Two of these stiffen a tow tractor's front bumper, one at x ±175 mm, which makes 400 a year. Measured ahead of the bumper's upright back plate and up from the floor, the base plate's top lies at 29 mm and a curved front band stands 171 mm ahead. The back plate bends forward at its top, with a 6 mm inside radius, into a flange whose underside is at 155 mm and which reaches 54 mm ahead. A safety scanner on the centre line, 126 mm ahead, looks out level between heights of 122 and 161 mm, and must see to 15° behind straight sideways. Each rib carries 0.5 kN at its front end over bumps.

The rib ties base and back plate together, so it is an upright web welded along both. Its front must stay under the scanner's view, while its rear can use the full height below the flange. That gives the stepped shape: 116 mm above the floor at the front, then a slope 74 to 54 mm ahead of the back plate up to the flange at 155 mm. At a height of 140 mm it cuts the view only about 20° behind sideways.

I cut it from 4 mm S235 by laser, with no bend. Just ahead of the step it is 87 mm high and 97 mm from the load, so it bends at 500 × 97 / (4 × 87² / 6) = 10 MPa.

The upper rear corner is cut off by 7 × 6 mm to clear the bend of the back plate. The inner corner at the foot of the slope is rounded to 10 mm.

The part in FreeCAD (millimetres):

```python
"""Bumper rib, drawn from the side: the back plate's front face lies at x = -286, -x points ahead, and y is the height above the floor."""

import math
import FreeCAD as App
import Part
from FreeCAD import Vector

NOSE = -280
BUMPER_FRONT = -508
BUMPER_R = 960
BUMPER_Z, SLOT_Z, BUMPER_TOP, BUMPER_T, EDGE_T = 25, 122, 165, 4, 30
BUMPER_FLOOR, BUMPER_UNDER = BUMPER_Z + BUMPER_T, BUMPER_TOP - BUMPER_T
BACK_T = 6
BACK_FLANGE = 60
RIB_X = 175

inner = BUMPER_R - EDGE_T - BUMPER_T
front, rear = BUMPER_FRONT + BUMPER_R - math.sqrt(inner ** 2 - (RIB_X + BUMPER_T / 2) ** 2), NOSE - BACK_T
corner = Vector(NOSE - BACK_FLANGE - 20, SLOT_Z - 6, 0)
points = [
    Vector(front, BUMPER_FLOOR, 0),
    Vector(rear, BUMPER_FLOOR, 0),
    Vector(rear, BUMPER_UNDER - 12, 0),
    Vector(rear - 7, BUMPER_UNDER - BACK_T, 0),
    Vector(NOSE - BACK_FLANGE, BUMPER_UNDER - BACK_T, 0),
    corner,
    Vector(front, SLOT_Z - 6, 0),
]
rib = Part.Face(Part.makePolygon(points + points[:1])).extrude(Vector(0, 0, BUMPER_T))

middle = corner + Vector(0, 0, BUMPER_T / 2)
rib = rib.makeFillet(10, [e for e in rib.Edges if e.CenterOfMass.distanceToPoint(middle) < 0.01])

result = rib
Part.show(result)
```
